- Closes the top of a prosthetic foot's soft cover and gives the foam leg cover a surface to be bonded to.
- Datum: the cover's rim plane, y to the heel, x outward.
- The rim is an oval of about 111 × 72 mm. Its lip is 3.5 mm wide and 3 mm thick, and hollow underneath.
- Through the middle passes the ankle fitting, at rest about x −16 to 25 and y −24 to 31. It swings 5° toes up, 12° toes down and 4° to each side.
- A link 6 mm wide moves under the rear, at x 4.5, y 53.
- It must come off by hand for service and show which way is forward.
- Load: handling only. Skin colour; sweat.
- 1,500 a year.

It has to snap on and off many times, so polypropylene is the choice: it bends without cracking and is moulded in colour. Two jaws in the mould form the groove above the snap bead.

The flange follows the rim and is 3 mm thick at the edge, with a flat top for bonding, which has to be primed first. Inside the skirt it is cored to 1.3 mm.

The skirt is 1.2 mm thick. Its bead reaches 0.8 mm under the cover's lip, enough to hold against a soft edge and still release by hand.

The opening is an irregular polygon of about 54 × 66 mm with rounded corners, shaped to the moving fitting and not to a circle. The inner edge is set by toes up with full roll to the inner side: the fitting then reaches x −17.1 at y −11.8, where the thin edge lies at x −17.6. That leaves it about 0.5 mm of room; with the edge 1 mm further in, the fitting would overlap it by about 0.5 mm.

The skirt is left open along the inner side for the fitting, and a 12 mm notch at the rear clears the link. A sunk arrow points to the toes.

CAD program (CadQuery, mm):

```python
"""Connection cap. z = 0 is the face that lies on the shell's rim."""

import math
import cadquery as cq

DRAFT = 1
C_WIDTH = 40
REAR_JOURNAL = (53, 66)
RING_R = 11.5
RIM_SLOPE = 7
RIM_WIDTH = 3.5
RIM_DEPTH = 3
SHELL_RIBS = [  # x and y of each rib's end at the rim, seen from above
    (7, 65),  # back of the heel
    (24, 52),  # outer heel
    (39, 26),  # under the outer ankle bone
    (47, 0),  # outer waist
    (39, -21),  # outer midfoot
    (30, -36),  # outer ball
    (23, -45),  # side of the little toe
    (17, -50),  # cleft between the fifth and fourth toes
    (10, -50),  # cleft between the fourth and third toes
    (4, -50),  # cleft between the third and second toes
    (-1, -47),  # cleft beside the big toe
    (-5, -44),  # tip of the big toe
    (-10, -40),  # side of the big toe
    (-17, -31),  # inner ball
    (-24, -14),  # arch
    (-29, 10),  # under the inner ankle bone
    (-22, 32),  # inner heel
    (-6, 53),  # inner back of the heel
]
MODULE_AT = (4.5, -2, 3)  # where the foot's own origin lies in its soft cover; only x counts here, the middle of the fitting and of the link
CAP_FLANGE, CAP_WEB, CAP_EDGE, CAP_STEP = 3, 1.3, 0.6, 0.3
CAP_SKIRT, CAP_BEAD, CAP_LEAD, CAP_PLAY = 1.2, 1, 2.8, 0.2
CAP_GAP_Y, CAP_NOTCH = (-29, 45), 12  # the skirt is open along the inner side for the ankle fitting
CAP_OPENING = [(-14.5, -24.5, 10), (30.5, -28.5, 9), (33.5, 8, 40), (32.5, 28.5, 8), (-8.5, 39, 2), (-17, 24, 30), (-21.5, 4, 40)]  # x, y and radius of each corner; toes up and rolled inward, the fitting clears the inner edge by 0.5
ARROW_AT, ARROW_R, ARROW_BAR = (7.5, -45), 2, (1, 3)  # a small sunk arrow points to the toes


def tan(angle):
    return math.tan(math.radians(angle))


def blend(values, t):
    """The value at t on the smooth closed curve (a cubic B-spline) that the values steer."""
    k, f = int(t // 1), t % 1
    weights = ((1 - f) ** 3, 3 * f**3 - 6 * f**2 + 4, -3 * f**3 + 3 * f**2 + 3 * f + 1, f**3)
    terms = [values[(k - 1 + i) % len(values)] * (weight / 6) for i, weight in enumerate(weights)]
    return sum(terms[1:], terms[0])


def rim_loft(*steps):
    """A body with the outline of the shell's rim, in the rim's own frame: each step is (inset, height)."""
    ends = [cq.Vector(x, y / math.cos(math.radians(RIM_SLOPE)), 0) for x, y in SHELL_RIBS]
    ribs = [k / 2 for k in range(2 * len(ends))]
    rim = [blend(ends, rib) for rib in ribs]
    inward = [(blend(ends, rib + 0.01) - blend(ends, rib - 0.01)).cross(cq.Vector(0, 0, 1)).normalized() for rib in ribs]
    wires = []
    for inset, z in steps:
        points = [point + way * inset + cq.Vector(0, 0, z) for point, way in zip(rim, inward)]
        edge = cq.Edge.makeSpline(points, periodic=True, parameters=[*ribs, float(len(ends))])
        wires.append(cq.Wire.assembleEdges([edge]))
    return cq.Workplane(obj=cq.Solid.makeLoft(wires, True))


def cap_opening():
    corners = [corner[:2] for corner in CAP_OPENING]
    opening = cq.Sketch().polygon([*corners, corners[0]])
    for x, y, r in CAP_OPENING:
        opening = opening.reset().vertices(cq.selectors.NearestToPointSelector((x, y, 0))).fillet(r)
    return opening.reset()


def cap_notch():
    depth = 2 * (RIM_DEPTH + CAP_LEAD)
    top = CAP_NOTCH / 2
    bottom = top + depth * tan(2 * DRAFT)
    return (
        cq.Workplane("XZ", origin=(MODULE_AT[0], REAR_JOURNAL[0], 0))
        .polyline([(-top, 0), (-bottom, -depth), (bottom, -depth), (top, 0)])
        .close()
        .extrude(RING_R, both=True)
    )


skirt, bead = RIM_WIDTH + CAP_PLAY, -RIM_DEPTH - CAP_PLAY
tip = bead - CAP_LEAD
flare = -tip * tan(2 * DRAFT)

gap = (
    cq.Workplane("YZ")
    .polyline([(CAP_GAP_Y[0], 0), (CAP_GAP_Y[0] - flare, 2 * tip), (CAP_GAP_Y[1] + flare, 2 * tip), (CAP_GAP_Y[1], 0)])
    .close()
    .extrude(-C_WIDTH)
)

arrow = (
    cq.Workplane(cq.Plane(origin=(*ARROW_AT, CAP_FLANGE), xDir=(0, -1, 0), normal=(0, 0, 1)))
    .polygon(3, 2 * ARROW_R)
    .extrude(CAP_STEP, both=True)
    .moveTo(-ARROW_BAR[1] / 2, 0)
    .rect(ARROW_BAR[1], ARROW_BAR[0])
    .extrude(CAP_STEP, both=True)
)

result = (
    rim_loft((0, 0), (0.1, CAP_FLANGE - CAP_EDGE), (CAP_EDGE, CAP_FLANGE))
    .union(rim_loft((skirt + 0.15, tip), (skirt - CAP_BEAD, bead - 1), (skirt - CAP_BEAD, bead - 0.3), (skirt + 0.1, bead), (skirt, 0)))
    .cut(rim_loft((skirt + CAP_SKIRT - 0.15, tip), (skirt + CAP_SKIRT, CAP_FLANGE - CAP_WEB)))
    .cut(cq.Workplane("XY").placeSketch(cap_opening()).extrude(2 * CAP_FLANGE, both=True))
    .cut(gap)
    .cut(cap_notch())
    .cut(arrow)
)
```
